Needed: the shell of a brushed DC motor, 50,000 a year. It carries the magnets, returns their flux (0.63 mWb a pole) and holds the rear bearing. Depths count from the open rim, angles round the axis.

- Rim: slides over a spigot 57.34 mm across and 3 long, with a notch about 4 wide at 300°. It must fit one way round only.
- Magnets: two arcs of outer radius 28.67, 130° wide, centred on 30° and 210°, glued at depths 22 to 66. They need an end stop.
- Nut plates: two, 14 x 6.35, put in from outside at 90° and 270°, front faces at depth 5.4. Each pushes the can toward the spigot with 0.5 kN.
- Rear bush: a 14 mm sphere centred at 88.2, free to align, kept in by a spring disc that bites into a 20.44 bore at 84.7.
- Thrust pad: 5.5 mm stem standing on a floor at 98.2; 240 N outward, 800 N at stall.
- Frame: 33 mm from the axis.

The shell must conduct flux and take thrust, so it is drawn in one piece from 2.28 mm DC01 sheet, 62 mm across. Half a pole's flux spread over the 80.5 mm barrel gives 0.315 mWb / (2.28 x 80.5 mm²) = 1.7 T. The wall is near saturation, and the flux needs measuring.

The closed end steps down in three stages: a nose for the spring disc, a 30° cone on which the spherical bush can align, and a tip whose floor takes the thrust pad.

Windows of 14.3 x 6.65 mm are pierced after drawing, so they don't distort. The strip left at the rim is 5.4 mm high. As a beam with fixed ends it sees 500 x 14.3 / 8 / 11.1 = 81 MPa.

Three lanced indents, 1.2 mm deep, need no added parts. Two stop the magnets at depth 66, and one at the rim enters the spigot's notch.

The part in OpenSCAD (millimetres):

```openscad
// Can. Two lanced indents stop the magnets, and one keys the rim.
// The open rim lies at z = JOINT = -12 and the closed end points to -z: a depth d from the rim is at z = -12 - d.

$fn = 180;
eps = 0.01;

CAN_R = 31;
CAN_T = 2.28;
JOINT = -12;
CAN_END = -92.5;
CAN_CORNER = 5;
NOSE_R = 12.5;
NOSE_END = -103.5;
CONE_R = 8.8;
CONE_ANGLE = 30;
TIP_R = 5.8;
TIP_END = -112.5;
BORE_R = CAN_R - CAN_T;
INDENT_ANGLE = 35;
INDENT_L = 4;
INDENT_W = 3;
INDENT_DEPTH = 1.2;
CAN_KEY_ANGLE = 300;  // a third indent, at the rim, enters a notch of the spigot: the can fits one way round
MAGNET_X = -78;
NUT_FACE = -17.4;
NUT_T = 6.35;
NUT_W = 14;
NUT_PLAY = 0.3;

function unit(v) = v / norm(v);

// Points of the arc that rounds corner b, between its neighbours a and c.
function fillet(a, b, c, r, steps = 24) =
    let (
        u = unit(a - b),
        v = unit(c - b),
        half = acos(u * v) / 2,
        centre = b + unit(u + v) * r / sin(half),
        start = b + u * r / tan(half) - centre,
        from = atan2(start[1], start[0]),
        turn = (v[0] * u[1] - v[1] * u[0] > 0 ? 1 : -1) * (180 - 2 * half)
    )
    [for (i = [0 : steps]) centre + r * [cos(from + turn * i / steps), sin(from + turn * i / steps)]];

// All that lies within the can's outer skin, or within a skin that is inset from it.
// The profile runs past the axis, so that the inset leaves the axis covered.
module can_profile(inset) {
    cone_end = NOSE_END - (CONE_R - TIP_R) / tan(CONE_ANGLE);
    outer = CAN_T + 1;
    tight = 1;
    corners = [
        [-CAN_CORNER, TIP_END],
        [TIP_R, TIP_END], [TIP_R, cone_end], [CONE_R, NOSE_END],
        [NOSE_R, NOSE_END], [NOSE_R, CAN_END], [CAN_R, CAN_END],
        [CAN_R, 0]
    ];
    radii = [outer - 0.3, 2 * tight, tight, outer - 0.3, 2 * tight, CAN_CORNER];
    offset(r = -inset)
        polygon(concat(
            [corners[0]],
            [for (i = [1 : 6]) each fillet(corners[i - 1], corners[i], corners[i + 1], radii[i - 1])],
            [corners[7], [-CAN_CORNER, 0]]
        ));
}

module drawn_can() {
    difference() {
        rotate_extrude()
            intersection() {
                difference() {
                    can_profile(0);
                    can_profile(CAN_T);
                }
                translate([0, TIP_END - 1])
                    square([CAN_R + 1, JOINT - TIP_END + 1]);
            }
        // windows for the nut plates
        translate([-(NUT_W + NUT_PLAY) / 2, -1.5 * CAN_R, NUT_FACE - NUT_T - NUT_PLAY])
            cube([NUT_W + NUT_PLAY, 3 * CAN_R, NUT_T + NUT_PLAY]);
    }
}

// A wedge with its flat end at height x; rise extends it above that end.
module indent(angle, r, x, rise = 0) {
    rotate([0, 0, angle])
        rotate([90, 0, 0])
            linear_extrude(INDENT_W, center = true)
                polygon(concat(
                    [[r + 0.1, x + rise], [r - INDENT_DEPTH, x + rise]],
                    rise > 0 ? [[r - INDENT_DEPTH, x]] : [],
                    [[r + 0.1, x - INDENT_L]]
                ));
}

difference() {
    union() {
        drawn_can();
        for (a = [INDENT_ANGLE, INDENT_ANGLE + 180])
            indent(a, BORE_R, MAGNET_X);
        indent(CAN_KEY_ANGLE, BORE_R, JOINT);
    }
    for (a = [INDENT_ANGLE, INDENT_ANGLE + 180])
        indent(a, CAN_R, MAGNET_X);
    indent(CAN_KEY_ANGLE, CAN_R, JOINT, eps);
}
```
